The electronics box at the rear of a one-unit rack console needs a lid that can be taken off for service. Measured back from the front posts and sideways from the mid-plane, the box runs from 431 to 614 mm and 202 mm to each side; beside it lie the side frames' flanges, from 203 to 219.5 mm. Box and flanges both end 42.5 mm above the underside, and the unit may be at most 43.65 mm high.
M3 threads wait in the box at 439 back (0 and ±185) and 606 back (0 and ±130), and in the flanges at ±207.5 (440, 564 and 606 back). An M4 earth stud has to hang from the lid at 480 back, 20 to the left. Equipment may sit directly above, and 4,000 are wanted a year.

With 1.15 mm of height left, including paint, this can only be a flat sheet: 1 mm mild steel, punched, countersunk and powder-coated, with its seams masked so that no paint builds up under it.

It is 183 mm deep and 431 mm wide, so it reaches 12.5 mm over each frame flange. Screwed to both, it closes the gaps beside the box and ties the two frames together across the back.

All twelve screws must lie flush. The countersinks are 4.6 mm wide and 0.7 mm deep, for M3 screws with small heads; a usual M3 countersunk head is deeper than the sheet is thick. The sheet has no folded edges and relies on its screws to stay flat. One 4 mm hole takes the press-in earth stud.

The part in CadQuery (millimetres):

```python
"""Housing cover."""

import cadquery as cq

HEIGHT = 43.5
THIN = 1
CLEAR_D = 3.2
SINK_D = 4.6
ROOF_Z = HEIGHT - THIN
BOX_X, COVER_Y = (431, 614), 215.5
SIDES = (1, -1)

COVER_SCREWS = [(x, s * y) for x, y in ((439, 185), (606, 130)) for s in (-1, 0, 1)]
SEAT_SCREWS = [(x, s * 207.5) for s in SIDES for x in (440, 564, 606)]
COVER_BOND = [(480, 20)]


cover = (
    cq.Workplane("XY", origin=(BOX_X[0], 0, ROOF_Z))
    .box(BOX_X[1] - BOX_X[0], 2 * COVER_Y, THIN, centered=(False, True, False))
    # For M3 screws with small flat heads.
    .faces(">Z").workplane(origin=(0, 0, 0))
    .pushPoints(COVER_SCREWS + SEAT_SCREWS)
    .cskHole(CLEAR_D, SINK_D, 90)
    .faces(">Z").workplane(origin=(0, 0, 0))
    .pushPoints(COVER_BOND)
    .hole(4)
)

result = cover
```
